This piece is the air cylinder, stem guide and spring abutment of a vacuum valve. Stations z are in mm along the stem.

- Valve body: 65 mm square, shoulder at z = 42.5, spigot 62.9 mm to z = 46. On the spigot lies a bellows' 62.8 × 1.5 mm flange with a 31 mm bore, to be clamped. Four M4 × 40 screws at x, y = ±27 go 9 mm into the body.
- Stem: 9.93 mm; its 14 mm shoulder, at z = 14.5 when shut, must stop after 13 mm.
- Springs: one 29 mm outside and 21.8 mm inside, ending at z = 47.5; one 20 mm outside and 15 mm inside, ending at z = 42.7. Together 796 N.
- Piston: 59.5 mm, sealing in a 60 mm bore, z = 52.5 to 59.5 when shut; washer in front to z = 51.9.
- Air: 8 bar in front of the piston, through an M5 elbow on the −y side.
- The space inside the flange must breathe.
- Cover: M3 screws at (−18.5, −27.5) and (18.5, 27.5), 6.5 mm deep.
- 0 to 120 °C; 2 million cycles; 3,000 a year.

Piston and stem share one axis, so barrel, guide bore and seal groove are turned in one chucking from sawn square 6061-T6 profile. Hard anodising gives the sliding faces their wear surface.

The 60 mm barrel leaves 2.5 mm of wall at the flats: 0.8 × 30 / 2.5 = 9.6 MPa at 8 bar. The rear face at z = 73.5 puts 9 mm of each main screw into the body, and it keeps the open piston inside.

A 14 mm guide tube reaches forward to z = 27.5. Its end is the stop, and its 10 mm bore guides the stem over 23.5 mm. The stem seal's 14.1 mm groove is wider than that tube, so it lies further back in a 21.4 mm hub. The hub also centres the outer spring and carries the inner one.

The front edge stands at z = 42.7, 0.2 mm off the body, so the screws clamp the flange. The M5 thread stops short of the barrel and a 1.5 mm drilling carries on. A 1 mm deep slot behind the flange leads to a vent hole.

The model, in OpenSCAD:

```openscad
// Cylinder.

$fn = 192;

M3 = [3, 0.5];
M5 = [5, 0.8];
TAP_ROOM = 2;  // pitches drilled beyond a blind thread
EDGE = 0.3;  // edge break
LEAD_IN = 1.2;  // length of a chamfer that a seal or spring passes
SIDE = 65;
BODY_END = 42.5;
MOUTH = 46;
SPIGOT_D = 63;
CORNER = 27;  // main screws, from both middle planes
SCREW_PLACES = [for (x = [-CORNER, CORNER], y = [-CORNER, CORNER]) [x, y]];
SMALL_TAP = 9.5;
FLANGE_T = 1.5;
CYLINDER_START = BODY_END + 0.2;  // the seam stays open, so that the screws clamp the bellows flange
CYLINDER_END = 73.5;
CYLINDER_R = 4;
SKIRT_LEAD = 0.4;
FLOOR_FRONT = MOUTH + FLANGE_T;
FLOOR_BACK = 51;
BORE_D = 60;
GUIDE_TIP = 27.5;
GUIDE_D = 14;
GUIDE_BORE = 10;
STEM_SEAL_AT = 46;
STEM_GLAND = [14.1, 3.2];  // diameter, width
AIR_AT = 52;  // M5 air port: station
AIR_UP = 18;  // its distance from the stem's axis, toward -x
AIR_TAP = 4.7;
AIR_D = 1.5;
VENT_W = 3;  // lets the bellows breathe
VENT_DEPTH = 1;
VENT_D = 1.5;
VENT_FROM = 14.5;
VENT_TO = 29.5;
SCREW_HOLE = 4.5;
HUB_D = 21.4;
COVER_SCREWS = [[-18.5, -27.5], [18.5, 27.5]];
EPS = 0.01;  // overlap of cutters and joined pieces

GUIDE = [
    [GUIDE_D / 2 - EDGE, GUIDE_TIP],
    [GUIDE_D / 2, GUIDE_TIP + LEAD_IN],
    [GUIDE_D / 2, CYLINDER_START + EPS]
];
RECESS = [
    [HUB_D / 2, CYLINDER_START - EPS],
    [HUB_D / 2, FLOOR_FRONT],
    [SPIGOT_D / 2, FLOOR_FRONT],
    [SPIGOT_D / 2, CYLINDER_START + SKIRT_LEAD],
    [SPIGOT_D / 2 + SKIRT_LEAD, CYLINDER_START],
    [SPIGOT_D / 2 + SKIRT_LEAD, CYLINDER_START - EPS]
];
BARREL = [
    [BORE_D / 2 + 0.5, CYLINDER_END + EPS],
    [BORE_D / 2 + 0.5, CYLINDER_END],
    [BORE_D / 2, CYLINDER_END - LEAD_IN],
    [BORE_D / 2, FLOOR_BACK]
];
STEM_BORE = [
    [GUIDE_BORE / 2 + EDGE, GUIDE_TIP - EPS],
    [GUIDE_BORE / 2 + EDGE, GUIDE_TIP],
    [GUIDE_BORE / 2, GUIDE_TIP + EDGE],
    [GUIDE_BORE / 2, FLOOR_BACK - EDGE],
    [GUIDE_BORE / 2 + EDGE, FLOOR_BACK],
    [GUIDE_BORE / 2 + EDGE, FLOOR_BACK + EPS]
];

// Round piece from the (r, z) points of its half section.
module revolved(points) {
    rotate_extrude() polygon(points);
}

// Round piece that is solid to the axis.
module turned(points) {
    revolved(concat([[0, points[0][1]]], points, [[0, points[len(points) - 1][1]]]));
}

module rounded_square(radius, inset = 0) {
    offset(r = radius - inset) square(SIDE - 2 * radius, center = true);
}

module rod(d, start, end) {
    translate([0, 0, start]) cylinder(d = d, h = end - start);
}

// Blind thread and its tap drill, down from the origin.
module tapped(thread, depth) {
    d = thread[0];
    pitch = thread[1];
    rod(d, -depth, EPS);
    rod(d - pitch, -depth - TAP_ROOM * pitch, EPS);
}

module block() {
    hull() {
        translate([0, 0, CYLINDER_START])
            linear_extrude(CYLINDER_END - CYLINDER_START) rounded_square(CYLINDER_R, EDGE);
        translate([0, 0, CYLINDER_START + EDGE])
            linear_extrude(CYLINDER_END - CYLINDER_START - 2 * EDGE) rounded_square(CYLINDER_R);
    }
}

module air_port() {
    translate([-AIR_UP, -SIDE / 2, AIR_AT]) rotate([90, 0, 0]) {
        tapped(M5, AIR_TAP);
        rod(AIR_D, -SIDE / 4, EPS);
    }
}

module vent() {
    translate([0, 0, FLOOR_FRONT - EPS])
        linear_extrude(VENT_DEPTH + EPS)
            hull()
                for (x = [VENT_FROM, VENT_TO])
                    translate([x, 0]) circle(d = VENT_W);
    translate([0, 0, FLOOR_FRONT]) rotate([0, 90, 0])
        rod(VENT_D, VENT_TO, SIDE / 2 + EPS);
}

difference() {
    union() {
        difference() {
            block();
            revolved(RECESS);
        }
        turned(GUIDE);
    }
    turned(BARREL);
    turned(STEM_BORE);
    rod(STEM_GLAND[0], STEM_SEAL_AT - STEM_GLAND[1] / 2, STEM_SEAL_AT + STEM_GLAND[1] / 2);
    for (at = SCREW_PLACES)
        translate(at) rod(SCREW_HOLE, BODY_END, CYLINDER_END + EPS);
    for (at = COVER_SCREWS)
        translate([at[0], at[1], CYLINDER_END]) tapped(M3, SMALL_TAP);
    air_port();
    vent();
}
```
